This frame holds the glass face, screen and cameras of a 1 kg toy robot, which may fall 0.75 m on its face. Datum: middle of the glass front; y up, z forward.

- Glass: full-cornered oval 194.6 x 123.6 x 1.1 mm, on 0.5 mm tape. Its flat cable needs a 14 x 12 mm passage at (7, -47).
- Display: 162 x 95 x 3 mm, centred at y = -0.8, front at z = -3.4; picture 154.2 x 85.9 mm at y = 1. Its clamp takes 2.6 mm screws at (±60, 51.8) and (±60, -53.4), seated at z = -11.95.
- Cameras: 6.5 mm square with a 5.2 mm barrel. One at (0, 53.5) looks forward; one looks 55 degrees down through a 6.5 mm window at (0, -69.5, -4.5), with its shoulder 4.3 mm behind that point.
- Rear shell: seam at z = -14, oval 206.6 mm wide, 67.8 up, 73 down, with a lip 1.1 mm thick and 1.7 mm deep. Its 2.6 mm screws seat at z = -18, at (±42, 54.5), (±89, -22), (±42, -58).
- 30,000 a year.

Nearly everything in the face hangs on one ledge, so I build the rim round that. The ledge is 1.8 mm thick: the glass is taped to its front and the display lies against its back. Its window is 156.6 x 88.3 mm, 1.2 mm clear of the picture all round.

The skin flares from the glass back to the seam and stands 0.3 mm proud of the glass, so in a flat fall the ABS lands first. The glass has 0.3 mm of play in its pocket. A corner fall still needs a test.

Low fences, 2.6 mm high, place the display and the upper camera with 0.1 to 0.2 mm of play. The lower camera gets its own sloping ledges and cheeks, and a recess 1 mm deep for its window.

Ten bosses of 5.2 mm take the thread-forming screws. A tongue 1.5 mm high enters the rear shell. It is injection moulded in a two-plate tool, where only the slanted window seat needs a side core.

CAD program (build123d, mm):

```python
"""Head rim."""

import math
from functools import cache
from build123d import *

WALL = 2.3  # head and body shells
RIB = 1.2
DRAFT = 0.6  # ribs, bosses and bores
TONGUE_IN = 1.2
TONGUE_H = 1.5
REBATE_H = 1.7
PILOT = 2.1
BOSS = 5.2
FOAM_GAP = 1.35
GLASS, GLASS_T, GLASS_GAP = (97.3, 61.8, 61.8, 2.7), 1.1, 0.3
TAPE_T = 0.5
LIT, LIT_Y = (154.2, 85.9), 1
RIM_PROUD = 0.3  # the rim meets the floor before the glass does
RIM_FRONT, HEAD_OVAL = (99, 63.5, 63.8, 2.72), (103.3, 67.8, 73, 2.62)
RIM_ROOM = (99.7, 64.2, 66.4, 2.7)  # behind the ledge
RIM_DEEP = 14
LEDGE_FRONT, LEDGE_BACK = -GLASS_T - TAPE_T, -3.4
DISPLAY, DISPLAY_Y = (162, 95, 3), -0.8  # slim-bezel 7-inch panel
TOUCH_NOTCH, TOUCH_AT = (14, 12), (7, -47)  # in the ledge, under the tape: the touch panel's flat cable passes the display
HEAD_SCREWS = [(s * x, y) for x, y in ((42, 54.5), (89, -22), (42, -58)) for s in (-1, 1)]
HEAD_BOSS_Z = -18
FRAME_RIB = 6
FRAME_SCREWS = [(s * 60, DISPLAY_Y + t * 52.6) for s in (-1, 1) for t in (-1, 1)]
FRAME_FRONT = LEDGE_BACK - DISPLAY[2] - FOAM_GAP
FRAME_EAR_T = 1.8
FRAME_BOSS_Z = FRAME_FRONT - FRAME_RIB + FRAME_EAR_T
CAMERA = 6.5
BARREL = 5.2
BARREL_H = 1.7
TOP_CAMERA_Y = 53.5
CHIN_AT, CHIN_DIP = (0, -69.5, -4.5), 55  # the reading camera looks down at a book
CHIN_WINDOW = 6.5
CHIN_SINK = 1
CHIN_APERTURE = 3.4
CHIN_SEAT = 4.3
HANGING = (Align.CENTER, Align.CENTER, Align.MAX)


def sin(degrees):
    return math.sin(math.radians(degrees))


def cos(degrees):
    return math.cos(math.radians(degrees))


def tan(degrees):
    return math.tan(math.radians(degrees))


CHIN = Pos(CHIN_AT) * Rot(CHIN_DIP, 0, 0)
FLIP = Rot(0, 180, 0)


def polar(r, degrees):
    return r * cos(degrees), r * sin(degrees)


HEAD_SEATS = [Pos(x, y, HEAD_BOSS_Z) * FLIP for x, y in HEAD_SCREWS]
FRAME_SEATS = [Pos(x, y, FRAME_BOSS_Z) * FLIP for x, y in FRAME_SCREWS]


def oval(half, up, down, full, z=0, count=32):
    """A closed outline at height z. full: 2 is an ellipse, 3 has full corners; (up, down) if they differ."""
    above, below = full if isinstance(full, tuple) else (full, full)
    points = []
    for k in range(count):
        c, s = polar(1, 360 * k / count + 45)
        n = above if s > 0 else below
        r = (abs(c) ** n + abs(s) ** n) ** (-1 / n)
        points.append(Vector(half * r * c, (up if s > 0 else down) * r * s, z))
    return Wire([Edge.make_spline(points, periodic=True, parameters=list(range(count + 1)))])


def inset(plan, by):
    return *(size - by for size in plan[:3]), plan[3]


def flare(first, z0, last, z1, start, end=86, steps=8):
    """From one oval to a larger one along an elliptic arc, between two of its angles."""
    sections = []
    for k in range(steps + 1):
        angle = start + (end - start) * k / steps
        out, along = (sin(angle) - sin(start)) / (sin(end) - sin(start)), (cos(start) - cos(angle)) / (cos(start) - cos(end))
        sizes = [a + (b - a) * out for a, b in zip(first[:3], last[:3])]
        full = first[3] if first[3] == last[3] else first[3] + (last[3] - first[3]) * out
        sections.append(oval(*sizes, full, z0 + (z1 - z0) * along))
    return Solid.make_loft(sections)


@cache
def rim_skin(wall=0):
    return flare(inset(RIM_FRONT, wall), RIM_PROUD - wall, inset(HEAD_OVAL, wall), -RIM_DEEP, 20)


def boss(d, length, mode=Mode.ADD):
    Cone(d / 2 + length * tan(DRAFT), d / 2, length, align=HANGING, mode=mode)


def blade(width, thick, length, mode=Mode.ADD):
    grow = length * tan(DRAFT)
    Wedge(width, length, thick, -grow, -grow, width + grow, thick + grow, rotation=(-90, 0, 0), align=(Align.CENTER, Align.MIN, Align.CENTER), mode=mode)


def pilot(d, depth):
    """A drafted hole for a thread-forming screw, as deep as asked or as its core pin can reach."""
    depth = min(depth, 10.5 * d)
    Cone(d / 2 - depth * tan(DRAFT), d / 2, depth, align=HANGING, mode=Mode.SUBTRACT)


def slanted_hole(place, d, z0, z1, draw, at=(0, 0)):
    """A hole of size d at z0 of a place; toward z1 it opens on one side, so that a side core can leave along draw."""
    way = Plane(place).to_local_coords(place.position + Vector(draw))
    shift = Vector(way.X, way.Y) * ((z1 - z0) / way.Z / 2)
    ends = ((d / 2, Vector(*at, z0)), (d / 2 + shift.length + abs(z1 - z0) * tan(1), Vector(*at, z1) + shift))
    return Solid.make_loft([Wire.make_circle(r, Plane(centre)) for r, centre in ends]).moved(place)


def plate(plan, z0, z1, mode=Mode.ADD):
    extrude(Face(oval(*plan, z0)), abs(z1 - z0), dir=(0, 0, z1 - z0), mode=mode)


def chin_seat(out=2):
    """What a side core leaves free for the chin window: its recess, and the camera's aperture."""
    down = (0, -1, 0)  # the recess opens a little on its lower side
    return slanted_hole(CHIN, CHIN_WINDOW + 0.2, -CHIN_SINK, out, down) + slanted_hole(CHIN, CHIN_APERTURE, BARREL_H - CHIN_SEAT - 0.2, -CHIN_SINK, down)


ledge, (wide, high, deep) = Plane.XY.offset(LEDGE_BACK), DISPLAY
with BuildPart() as rim:
    add(rim_skin())
    plate(inset(HEAD_OVAL, TONGUE_IN), -RIM_DEEP, -RIM_DEEP - TONGUE_H)
    add(flare(RIM_ROOM, LEDGE_BACK, inset(HEAD_OVAL, WALL - 0.1), -RIM_DEEP - REBATE_H, 40), mode=Mode.SUBTRACT)
    plate(inset(GLASS, -GLASS_GAP), LEDGE_FRONT, 1, Mode.SUBTRACT)
    with BuildPart(mode=Mode.PRIVATE) as chin:  # sloping ledges and cheeks for the reading camera
        with Locations(*(CHIN * Pos(s * (BARREL + 0.2 + RIB) / 2, 0, -CHIN_SEAT) * FLIP for s in (-1, 1))):
            blade(RIB, 4 * CAMERA, CHIN_SEAT)
        with Locations(*(Pos(s * (CAMERA + 0.5 + RIB) / 2, CHIN_AT[1] + 2, -RIM_DEEP + 4) * FLIP for s in (-1, 1))):
            blade(RIB, 1.5 * CAMERA, RIM_DEEP - 4 + LEDGE_BACK + 0.5)
        add(rim_skin(1), mode=Mode.INTERSECT)
        split(bisect_by=ledge.offset(0.6), keep=Keep.BOTTOM)
    add(chin.part)
    add(chin_seat(), mode=Mode.SUBTRACT)
    with BuildSketch(ledge):  # fences round the display and the top camera
        with Locations((0, DISPLAY_Y)):
            with GridLocations(wide + 0.4 + RIB, 0, 2, 1):
                Rectangle(RIB, 24)
            with GridLocations(wide / 3.5, high + 0.4 + RIB, 2, 2):
                Rectangle(14, RIB)
        with Locations((0, TOP_CAMERA_Y)):
            Rectangle(CAMERA + 0.2 + 2 * RIB, CAMERA + 0.2 + 2 * RIB)
            Rectangle(CAMERA + 0.2, CAMERA + 0.2, mode=Mode.SUBTRACT)
    extrude(amount=-deep + 0.4)
    for seats, top in ((HEAD_SEATS, HEAD_BOSS_Z), (FRAME_SEATS, FRAME_BOSS_Z)):
        with Locations(*seats):
            boss(BOSS, LEDGE_BACK - top)
            pilot(PILOT, LEDGE_BACK - top + 0.3)
    with BuildSketch(ledge):
        with Locations((0, LIT_Y)):
            RectangleRounded(LIT[0] + 2.4, LIT[1] + 2.4, 1)
        with Locations((0, TOP_CAMERA_Y)):
            Circle(BARREL / 2 + 0.1)
        with Locations(TOUCH_AT):
            RectangleRounded(*TOUCH_NOTCH, 1)
    extrude(amount=LEDGE_FRONT - LEDGE_BACK, mode=Mode.SUBTRACT)

result = rim.part
```
